- Housing over a mower's edge cutter, with the height knob on top. Datum: its axis; z above ground, angles from the mower's forward direction, mm.
- It stands on a base at z 102. Four 4.2 x 13 screws come up from z 99 on a radius of 48, at 25, 155, 205 and 335°.
- Two steel rods, 8 across, rise from the base to z 174, on a radius of 32.5 at 45 and 225°. Their upper ends must be held. If the cutter snags, they push sideways with up to 110 N.
- A slider moves 25 on the rods and reaches 39.2 from the axis. At the top of its travel, its tubes round the rods end at z 168. A pin is pressed into it at z 169, from 90°.
- Knob: radius 36, journal 9.9, turns 270° for six heights, above z 178, on a spring washer with a 15.2 hole.
- The motor's lead leaves at 0°, below z 135.
- From z 130 up, a cover outside leaves a radius of 43.8.
- Sun and rain; 20,000 a year.

Between slider and cover there are less than 5 mm for wall and clearance. A 3 mm wall on an outer radius of 43 fits with play on both sides. ASA suits the sun, and the cup shape moulds straight, with one slide for the hole at 90° through which the slider's pin is pressed.

The rods are fixed below, so their spacing can't be trusted to match a second pair of round holes. One seat under the roof is round. The other is a slot 1 mm longer toward it, which takes up the error and still guides across. Above its flared mouth, a seat holds 5 mm of rod, so 110 N makes 110 / (8 x 5) = 2.8 MPa, which ASA bears easily. Ribs tie both seats to the wall.

Seats that began at z 168, just where the slider's tubes end at the top height, would leave no clearance, and the knob could jam short of its last tick. So both seats and their ribs start 0.5 mm higher, at 168.5.

On top, a 10.2 mm hole takes the knob's journal, and a low boss centres the spring washer. Six ticks, 54° apart, lie just outside the knob. The screw bosses at the foot have blind holes, and a notch passes the lead.

The model, in FreeCAD:

```python
"""Turret."""

import math
import FreeCAD as App
import Part
from FreeCAD import Vector

WALL = 3
DRAFT = 1.5  # walls, degrees
RIB_DRAFT = 0.7  # ribs, bosses and bores
PILOT = 3.3
BOSS = 8.6
BLIND = 13.6  # from the head of a 4.2 x 13 screw to the floor of its blind pilot
RED_TOP_Z = 136
TURRET_R = 43
TURRET_TOP_Z = 178
KNOB_R = 36
EDGE_TICKS, TICK = 6, (1, 0.5)  # the knob's scale, a tick for each 5 of height: width, depth
FLOOR_Z = 102
EDGE_TURN = 270
TUBE_Z = (115, 168)
SEAT_Z = TUBE_Z[1] + 0.5  # the rods' seats stay clear of the slider's tubes at the top height
GUIDE_R = 32.5
GUIDE_D = 8
GUIDE_SLOT = 9
GUIDE_TURNS = (225, 45)
TURRET_FOOT_Z = FLOOR_Z
BASE_Z = FLOOR_Z - WALL
TURRET_SCREW_R = 48
TURRET_SCREW_TURNS = (25, 155, 205, 335)
FOLLOWER_Z = 169
ROOF_Z = TURRET_TOP_Z - WALL
WAVE_WASHER = (15.2, 22, 0.9, 0.25)  # hole, outside, working height, sheet
EDGE_LEAD_Y = -6


def tan(degrees):
    return math.tan(math.radians(degrees))


def polar(r, degrees):
    return Vector(r * math.cos(math.radians(degrees)), r * math.sin(math.radians(degrees)), 0)


def oblong(x0, x1, y0, y1):
    return [Vector(x0, y0, 0), Vector(x1, y0, 0), Vector(x1, y1, 0), Vector(x0, y1, 0)]


def outline(points, z=0, inset=0, r=0):
    """A closed level wire round a rectangle, set in by inset, with corners of radius r before the inset."""
    r = r and r - inset
    corners = []
    for k, p in enumerate(points):
        come = (p - points[k - 1]).normalize()
        go = (points[(k + 1) % 4] - p).normalize()
        inward = go - come
        tip = p + inward * inset + Vector(0, 0, z)
        middle = tip + inward * (r * (1 - math.sqrt(0.5)))
        corners.append((tip - come * r, middle, tip + go * r))
    edges = []
    for (a, m, b), ahead in zip(corners, corners[1:] + corners[:1]):
        if r:
            edges.append(Part.Arc(a, m, b).toShape())
        edges.append(Part.LineSegment(b, ahead[0]).toShape())
    return Part.Wire(edges)


def stack(points, levels, r=0):
    """A solid over a plan, through levels (z, inset)."""
    return Part.makeLoft([outline(points, z, inset, r) for z, inset in sorted(levels)], True, True)


def tapered(points, z0, z1, draft=DRAFT):
    """A plan that has its size at z0, and narrows by the draft toward z1."""
    return stack(points, [(z0, 0), (z1, abs(z1 - z0) * tan(draft))])


def prism(points, z0, z1):
    return Part.Face(outline(points, z0)).extrude(Vector(0, 0, z1 - z0))


def turned(profile, at=Vector(0, 0, 0)):
    """A profile (r, z) revolved about an upright axis."""
    points = [Vector(r, 0, z) for r, z in profile]
    face = Part.Face(Part.makePolygon(points + points[:1]))
    return face.revolve(Vector(0, 0, 0), Vector(0, 0, 1), 360).translated(at)


def peg(d, z0, z1, at=Vector(0, 0, 0), draft=RIB_DRAFT):
    """An upright round of diameter d at z0, which narrows toward z1; a negative draft widens it."""
    return Part.makeCone(d / 2, d / 2 - (z1 - z0) * tan(draft), z1 - z0, at + Vector(0, 0, z0))


def bore(d, z0, z1):
    return Part.makeCylinder(d / 2, z1 - z0, Vector(0, 0, z0))


def pilot(d, mouth, end, at):
    """A cored hole, with the least draft."""
    return peg(d + 0.1, mouth, end, at, 0.55)


def strip(a, b, width):
    """The plan of a bar from a to b."""
    side = Vector(a.y - b.y, b.x - a.x, 0).normalize() * (width / 2)
    return [a - side, b - side, b + side, a + side]


def rib(a, b, z_tip, z_root, tip=1.6):
    """A rib from a to b, which thickens toward its root."""
    return tapered(strip(a, b, tip), z_tip, z_root, draft=-RIB_DRAFT)


def turret_form(inset):
    r, top = TURRET_R - inset, TURRET_TOP_Z - inset
    return turned([
        (0, TURRET_FOOT_Z - inset),
        (r + 0.4, TURRET_FOOT_Z - inset),
        (r - 0.4, top - 3 + inset / 2),
        (r - 3.4 + inset / 2, top),
        (0, top),
    ])


def guides():
    return [polar(GUIDE_R, a) for a in GUIDE_TURNS]


def turret_screws():
    return [polar(TURRET_SCREW_R, a) for a in TURRET_SCREW_TURNS]


def turret_pin_way(reach=44):
    """The hole that the follower pin is pressed in through."""
    return Part.makeCylinder(3, reach - 37, Vector(0, 37, FOLLOWER_Z), Vector(0, 1, 0))


def turret_notch():
    """The way for the motor's lead, open below, and under the cover."""
    return tapered(oblong(36, 48, EDGE_LEAD_Y, 11), TURRET_FOOT_Z - 1, RED_TOP_Z - 1)


top, (width, depth) = TURRET_TOP_Z, TICK
part = turret_form(0)
part = part.fuse(peg(WAVE_WASHER[0] - 0.3, top - 1, top + 0.6))  # centres the wave washer
for a, at in zip(TURRET_SCREW_TURNS, turret_screws()):
    part = part.fuse([
        peg(BOSS, TURRET_FOOT_Z, BASE_Z + BLIND + 2, at),
        tapered(strip(polar(TURRET_R - 1, a), at, 5.5), TURRET_FOOT_Z, BASE_Z + BLIND + 2),
    ]).removeSplitter()
    part = part.cut(pilot(PILOT, TURRET_FOOT_Z - 1, BASE_Z + BLIND, at))
part = part.cut([turret_form(WALL), bore(10.2, top - 4, top + 1), turret_pin_way(), turret_notch()])
part = part.removeSplitter()

for a, at in zip(GUIDE_TURNS, guides()):  # hold the rods' upper ends
    part = part.fuse([
        peg(GUIDE_D + 4.4, SEAT_Z, top - 1.5, at, -RIB_DRAFT),
        rib(at, polar(TURRET_R - 2.5, a), SEAT_Z, ROOF_Z, 4),
    ]).removeSplitter()

seat = [(SEAT_Z - 0.1, -0.6), (SEAT_Z + 0.5, -0.08), (ROOF_Z - 0.5, -0.02)]  # the first is round, the second a slot toward it
round_seat = turned(
    [(0, seat[0][0])] + [(GUIDE_D / 2 - inset, z) for z, inset in seat] + [(0, seat[-1][0])],
    guides()[0],
)
slot_plan = oblong(GUIDE_R - GUIDE_SLOT / 2, GUIDE_R + GUIDE_SLOT / 2, -GUIDE_D / 2, GUIDE_D / 2)
slot_seat = stack(slot_plan, seat, GUIDE_D / 2 - 0.1)
slot_seat = slot_seat.rotated(Vector(0, 0, 0), Vector(0, 0, 1), GUIDE_TURNS[1])
part = part.cut([round_seat, slot_seat])

part = part.cut([
    prism(strip(polar(KNOB_R + 0.6, a), polar(TURRET_R, a), width), top - depth, top + 1)
    for a in range(-90, EDGE_TURN - 89, EDGE_TURN // (EDGE_TICKS - 1))
])

result = part.removeSplitter()
Part.show(result)
```
